- Spreads six air lines at 6 bar to the cylinders of a robot gripper; ten a year.
- Grip open and grip shut: one 10 mm supply hose each, eight 8 mm outlets each, all facing the rear. A G1/8 pressure switch on the shut line.
- Gather and spread: one 8 mm supply and four 8 mm outlets each.
- Shift out and in: one 8 mm supply and two 10 mm outlets each.
- Mounting, from the rear edge, top face and mid-plane of a 20 mm plate: two brackets end flush with the edge, with M6 threads 93 mm either side and 41 mm below the top.
- Room: a notch 206 mm wide and 60 mm deep opens in the plate ahead. Upright cylinders stand 76 mm behind the edge. Fingers and their bolts pass at least 136 mm below the top.
- G1/4 hexagons are 17 mm across flats and must turn.

Separate tees for 28 outlets would fill the space and add joints that leak. One 6061-T6 block, 206 mm long, holds six through galleries of 11.8 mm, the core size for G1/4. Each is drilled from both ends, and the ends become ports or take plugs.

The two grip galleries lie one above the other in an upper part 25 mm thick. Sixteen G1/8 ports at 21 mm pitch open from its rear face. Below, a foot 51 mm deep holds the other four galleries, two by two. They are 21 mm apart in height, and a 17 mm hexagon measures 19.6 mm over its corners, so fittings turn freely. The grip galleries are only 19 mm apart, where two such hexagons would foul by 0.6 mm. Their supplies therefore enter at opposite ends, each beside a plug whose 18 mm collar leaves the hexagon 0.2 mm.

The thinnest wall, 2.1 mm, lies between a screw hole and the end thread of a gallery; 6 bar stresses it to about 2 MPa. Two M6 screws pass through the upper part from the rear, just above the foot, where a key can reach them.

CAD program (build123d, mm):

```python
"""Port block, in the gripper's axes: x to the rear, z up.

The plate's rear edge lies on x = 160, its top face on z = 296 and its mid-plane on y = 0.
"""

from build123d import *

PLATE_Z = 276
PLATE_T = 20
PLATE_REAR = 160
NOTCH_HALF = 103
G18, G14 = (9.73, 0.907), (13.16, 1.337)  # ISO 228 G1/8 and G1/4: major diameter, pitch
PORT_T, PORT_FOOT, PORT_LOW, PORT_LEDGE, PORT_PITCH = 25, 51, 207, 249, 21
PORT_X, PLATE_TOP = PLATE_REAR + PORT_T, PLATE_Z + PLATE_T
PORT_Y = [(k - 3.5) * PORT_PITCH for k in range(8)]
GALLERY_D = 11.8  # the core of G1/4
GALLERY_X = (PLATE_REAR + PORT_T / 2, PLATE_REAR + PORT_FOOT - PORT_T / 2)
GRIP_LINES, DRIVE_LINES, PITCH_OUTLET_Y, INLET_Y = (286, 267), (238, 217), 66, 14
PORT_SCREW = (93, 255)
REAR = (1, 0, 0)
FRONT = (-1, 0, 0)
RIGHT = (0, 1, 0)
HANGS = (Align.CENTER, Align.CENTER, Align.MAX)
SIDES = (-1, 1)
CLEAR = {4: 4.5, 5: 5.5, 6: 6.6, 8: 9, 10: 11}


def at(way, points, toward=None):
    """Places whose z points out of the work, as a screw's does; their x points toward."""
    return [Plane(origin=p, x_dir=toward, z_dir=way).location for p in points]


def drill(places, d, depth):
    with Locations(*places):
        Cylinder(d / 2, depth, align=HANGS, mode=Mode.SUBTRACT)


def galleries():
    """(x, z) of the six galleries: jaws open and shut, gather and spread, shift out and in."""
    return [(GALLERY_X[0], z) for z in GRIP_LINES] + [(x, z) for x in GALLERY_X for z in DRIVE_LINES]


foot = PLATE_REAR + PORT_FOOT
with BuildPart() as block:
    with BuildSketch(Plane.XZ):
        Polygon((PLATE_REAR, PORT_LOW), (foot, PORT_LOW), (foot, PORT_LEDGE), (PORT_X, PORT_LEDGE), (PORT_X, PLATE_TOP), (PLATE_REAR, PLATE_TOP), align=None)
    extrude(amount=NOTCH_HALF, both=True)
    drill(at(RIGHT, [(x, NOTCH_HALF, z) for x, z in galleries()]), GALLERY_D, 2 * NOTCH_HALF)
    for s in SIDES:
        drill(at((0, s, 0), [(x, s * NOTCH_HALF, z) for x, z in galleries()]), G14[0], 14)
    for places in (at(REAR, [(PORT_X, y, z) for y in PORT_Y for z in GRIP_LINES]),
                   at(REAR, [(foot, s * INLET_Y, z) for s, z in zip(SIDES, DRIVE_LINES)]),
                   at(FRONT, [(PLATE_REAR, s * INLET_Y, z) for s, z in zip(SIDES, DRIVE_LINES)]),
                   at(FRONT, [(PLATE_REAR, s * PITCH_OUTLET_Y, z) for s in SIDES for z in DRIVE_LINES]),
                   at(FRONT, [(PLATE_REAR, 2 * PORT_PITCH, GRIP_LINES[1])])):
        drill(places, G18[0], 11)
        drill(places, 8.8, PORT_T / 2)
    drill(at(REAR, [(PORT_X, s * PORT_SCREW[0], PORT_SCREW[1]) for s in SIDES]), CLEAR[6], PORT_T)

result = block.part
```
